- The core of a small robot's head: it sits on the neck servo and carries a face plate and a rear plate.
- Datum: neck axis at the servo horn's top face; z up, y fore and aft.
- Horn: 19 mm disc, four M2 threads on a 14 mm circle that may be set at any angle, 7.8 mm pilot 0.5 mm high, M3 centre screw with a 5.6 mm head. All screws go in from above.
- Face and rear plates bear on the shell at y ±22.5. Each has two tabs, 14.5 mm high, that lie on the shell's sides, with M2 screws at z 43, y ±16.5. There the sides stand at x ±19.8 and lean 4° outward. The tabs' bends need 1 mm of room behind each plate.
- A lid passes between the sides from z 50 to 51; keep x ±17 free.
- Top below z 55.
- The servo can stall at 1.67 N m. 1,000 needed yearly.

A U open at front, rear and top leaves the horn's screws in reach and gives both plates an edge to bear on. I cut it by laser from 1.5 mm 5052-H32 and fold it in four bends.

- The base is only 16 mm wide. Its four horn holes therefore sit at 45° to the sides, 4.95 mm from the centre line. Set square, two of them would lie 1 mm from the bends.
- An 8 mm centre hole fits the pilot and passes the M3 screw's head.
- From the base, a jaw rises at 47° for 9.5 mm, and the walls then lean outward by 4° to meet the tabs.
- The edges are 45 mm apart below and step in by 1 mm on each side from z 34.75 up, which frees the tabs' bends.
- Four 4.2 mm holes take self-clinching M2 nuts, so the plates come off with screws from outside.

CAD program (build123d, mm):

```python
"""Head shell. A U on the neck horn, with a bevelled jaw and walls that lean outward. Mask and back bear on its edges, which step in for their tabs' bends. The horn's top face, the brief's z 0, lies at z = 81 here."""

import math
from build123d import *

T = 1.5
SKIN = 1.0
M2_CLOSE = 2.2
CLINCH_HOLE = 4.2
HORN_RISE = 5
HORN_PCD = 14
CENTRE_HOLE = 8
DECK_Z = 76
HEAD_Z = DECK_Z + HORN_RISE
HEAD_L, HEAD_TOP, HEAD_BASE_X, JAW_ANGLE, JAW_L, HEAD_LEAN = 45, 134.5, 8, 47, 9.5, 4
MASK_Y = HEAD_L / 2
TAB_Z = 124
TAB_H = 14.5
TAB_SCREW_Y = 16.5
SIDES = (-1, 1)


def sin(degrees):
    return math.sin(math.radians(degrees))


def cos(degrees):
    return math.cos(math.radians(degrees))


def turned(point, angle, origin=(0, 0)):
    """A point of a sketch, turned about the origin and moved."""
    x, y, *radius = point
    return (origin[0] + x * cos(angle) - y * sin(angle), origin[1] + x * sin(angle) + y * cos(angle), *radius)


def outline(*corners):
    """A face through the corners; a third number rounds that corner."""
    face = Face(Wire.make_polygon([c[:2] for c in corners]))
    for x, y, radius in (c for c in corners if len(c) > 2):
        face = face.fillet_2d(radius, [face.vertices().sort_by_distance((x, y, 0))[0]])
    return face


def about_x(*half):
    """The outline of this half and its mirror image in the x axis."""
    return outline(*half, *[(x, -y, *r) for x, y, *r in reversed(half) if y])


def holes(points, d):
    with Locations(*points):
        Circle(d / 2, mode=Mode.SUBTRACT)


def ring(count, start=0):
    """Places on the horn's bolt circle."""
    return [turned((HORN_PCD / 2, 0), start + 360 * k / count) for k in range(count)]


def fold(plane, at, heading, angle, width, t=T):
    """Adds a bend at an edge of the flat that lies on plane, and gives the plane of the flange beyond it.
    at: the edge's middle; heading: the way out of the flat; a positive angle folds up."""
    edge = Plane(plane.location * Location((*at, 0), (0, 0, heading)))
    pivot = Axis(edge.origin + edge.z_dir * (2 * t if angle > 0 else -t), edge.y_dir * (-1 if angle > 0 else 1))
    corners = [edge.from_local_coords((0, u * width / 2, z)) for u, z in ((-1, 0), (1, 0), (1, t), (-1, t))]
    revolve(Face(Wire.make_polygon(corners)), pivot, abs(angle))
    swing = lambda v: v.rotate(Axis((0, 0, 0), pivot.direction), abs(angle))
    return Plane(pivot.position + swing(edge.origin - pivot.position), swing(edge.x_dir), swing(edge.z_dir))


WALL_ANGLE = 90 - HEAD_LEAN
WALL_Z = HEAD_Z + 2 * T * (1 - cos(WALL_ANGLE)) + JAW_L * sin(JAW_ANGLE)

base = Plane.XY.offset(HEAD_Z)
up_wall = lambda z: (z - WALL_Z) / sin(WALL_ANGLE)
seat_top = up_wall(TAB_Z - TAB_H / 2 - SKIN)
with BuildPart() as shell:
    with BuildSketch(base):
        Rectangle(2 * HEAD_BASE_X, HEAD_L)
        holes([(0, 0)], CENTRE_HOLE)
        holes(ring(4, 45), M2_CLOSE)
    extrude(amount=T)
    for s, heading in ((1, 0), (-1, 180)):
        jaw = fold(base, (s * HEAD_BASE_X, 0), heading, JAW_ANGLE, HEAD_L)
        with BuildSketch(jaw):
            Rectangle(JAW_L, HEAD_L, align=(Align.MIN, Align.CENTER))
        extrude(amount=T)
        with BuildSketch(fold(jaw, (JAW_L, 0), 0, WALL_ANGLE - JAW_ANGLE, HEAD_L)):
            add(about_x((0, MASK_Y), (seat_top, MASK_Y), (seat_top, MASK_Y - SKIN, 0.5), (up_wall(HEAD_TOP), MASK_Y - SKIN, 1)))
            holes([(up_wall(TAB_Z), v * TAB_SCREW_Y) for v in SIDES], CLINCH_HOLE)
        extrude(amount=T)

result = shell.part
```
